- Clockwise rotor, seen from above, of a toy quadcopter.
- Must lift 0.28 N at 4,400 rpm and 0.43 N at 5,500 rpm, with about 3.5 N mm of torque in hover.
- Datum: the end face of the drive shaft, heights upward.
- Shaft: hexagon, 3 mm across flats, from 0 down to -5.8, with an M1.6 thread in its end for a 4 mm screw; head 3.2 x 1.3 mm.
- Below: the bearing tube ends at -5.8. A motor tower, radius 5.9 mm, stands 9.9 mm off the axis, top at -4.9.
- Around: a guard's rim from +2.5 to +4.5, nowhere nearer than 72 mm to the axis; its spokes pass under the blades, below -7.
- Hits walls and furniture; changed at home. EN 71-1 applies to its edges.
- 600,000 a year.

Slow, efficient lift asks for a large diameter, so I use most of the room inside the guard: 135 mm, with two blades. PP bends when a blade hits something. The pitch falls from 21 degrees near the hub to 12 at the tip, because the tip moves faster. The blades are cambered and narrow outward.

At full speed each blade carries about 0.215 N some 40 mm outside the 7 mm radius. There the section is 14 mm wide and 1.3 mm thick in the middle, thinner toward its edges, and the stress is about 8.6 / 3 = 3 MPa, so crashes and not lift set the thickness. The edges are 0.7 to 0.8 mm thick, and the outer corners have 2.5 mm radii. The edge test is still to be done.

The 5.4 mm hub has a hexagon socket, 3.04 mm across flats, with a conical lead-in. The hexagon takes the torque; the screw clamps a 1 mm floor on the shaft's end, and its head sits in a well.

The model, in CadQuery:

```python
"""Propeller A. The origin lies in the blades' plane, 4.5 mm above the end face of the drive shaft."""

import math
import cadquery as cq

DRAFT = 0.6
FLOOR = 1  # under a screw's head
TUBE_TOP_Z = 62.7
HEX_AF, HEX_L = 3, 5.8
PROP_SCREW_D = 1.6
PROP_R, PROP_Z = 67.5, 73
BLADE_ROWS = [(0, 0, 0, 1.3), (7, 13, 0.4, 1.3), (14, 21, 0.9, 1.2), (27, 20, 0.9, 1.1), (41, 17, 0.7, 1), (55, 14, 0.5, 0.9), (69, 12, 0.4, 0.85)]
BLADE_EDGE = 0.65
LEADING, TRAILING, TIP_R = (6.6, 6), [(5.5, 6.6), (14, 12), (PROP_R + 0.3, 4.6)], 2.5
HUB_D, HUB_Z, HUB_WELL_D = 5.4, 63.6, 3.7


def tan(degrees):
    return math.tan(math.radians(degrees))


def eased(table, x):
    """The value at x on a smooth curve through the table's pairs, which never overshoots them."""
    xs, ys = zip(*table)
    rates = [(b[1] - a[1]) / (b[0] - a[0]) for a, b in zip(table, table[1:])]
    slopes = [rates[0], *(2 * p * q / (p + q) if p * q > 0 else 0 for p, q in zip(rates, rates[1:])), rates[-1]]
    k = min(max(sum(v <= x for v in xs) - 1, 0), len(rates) - 1)
    step = xs[k + 1] - xs[k]
    t = (x - xs[k]) / step
    return ys[k] + t * t * (3 - 2 * t) * (ys[k + 1] - ys[k]) + t * (1 - t) * step * ((1 - t) * slopes[k] - t * slopes[k + 1])


def post(d, end, root):
    """A round post or hole, d across at the height end, that widens toward the height root."""
    radii = (d / 2, d / 2 + abs(root - end) * tan(DRAFT))
    return cq.Solid.makeCone(*(radii if end < root else radii[::-1]), abs(root - end), cq.Vector(0, 0, min(end, root)))


def blade_line(x, hand):
    """Three points of the blade's camber line at x, a little wider than the blade, and its thickness there."""
    pitch, camber, thick = (eased([(row[0], row[k]) for row in BLADE_ROWS], abs(x)) for k in (1, 2, 3))
    lead, trail = LEADING[0] + 1, eased([(0, LEADING[0] + 1), (7, 10.5), (14, 13.5), (69, 5.6)], abs(x))
    way = hand * (1 if x >= 0 else -1)
    points = [(way * y, y * tan(pitch) - sag) for y, sag in ((-trail, camber), ((lead - trail) / 2, 0), (lead, camber))]
    return sorted(points), thick / math.cos(math.radians(pitch))


BLADE_STATIONS = [69 * k / 10 for k in range(-10, 11)]
hand = -1

blade = [*((x, -hand * y) for x, y in TRAILING), (PROP_R - 1.2, hand * LEADING[1])]
outline = blade + [(-x, -y) for x, y in blade]
plan = (
    cq.Workplane("XY", origin=(0, 0, -10))
    .polyline(outline[::hand])
    .close()
    .extrude(20)
    .edges("|Z")
    .filter(lambda e: abs(e.Center().x) > 10)
    .fillet(TIP_R)
)
shaft_top = TUBE_TOP_Z + HEX_L - PROP_Z

sections = []
for x in BLADE_STATIONS:
    (a, b, c), thick = blade_line(x, hand)
    upper, lower = (
        [(a[0], a[1] + k * BLADE_EDGE), (b[0], b[1] + k * thick), (c[0], c[1] + k * BLADE_EDGE)] for k in (0.5, -0.5)
    )
    section = (
        cq.Workplane("YZ", origin=(x, 0, 0))
        .spline(upper)
        .lineTo(*lower[2])
        .spline([lower[1], lower[0]], includeCurrent=True)
        .close()
    )
    sections.append(section.val())

prop = cq.Workplane(obj=cq.Solid.makeLoft(sections)).intersect(plan)
prop = prop.union(post(HUB_D, HUB_Z - PROP_Z, 0.1))
prop = prop.cut(post(HUB_WELL_D, shaft_top + FLOOR, 3))
prop = prop.cut(
    cq.Workplane("XY", origin=(0, 0, shaft_top))
    .polygon(6, (HEX_AF + 0.04) / math.cos(math.radians(30)))
    .extrude(-HEX_L)
)
prop = prop.cut(cq.Solid.makeCone(HEX_AF / 2 + 0.45, HEX_AF / 2 - 0.15, 0.6, cq.Vector(0, 0, HUB_Z - PROP_Z)))
prop = prop.cut(
    cq.Workplane("XY", origin=(0, 0, shaft_top - 1)).circle((PROP_SCREW_D + 0.2) / 2).extrude(1 - shaft_top)
)

result = prop
```
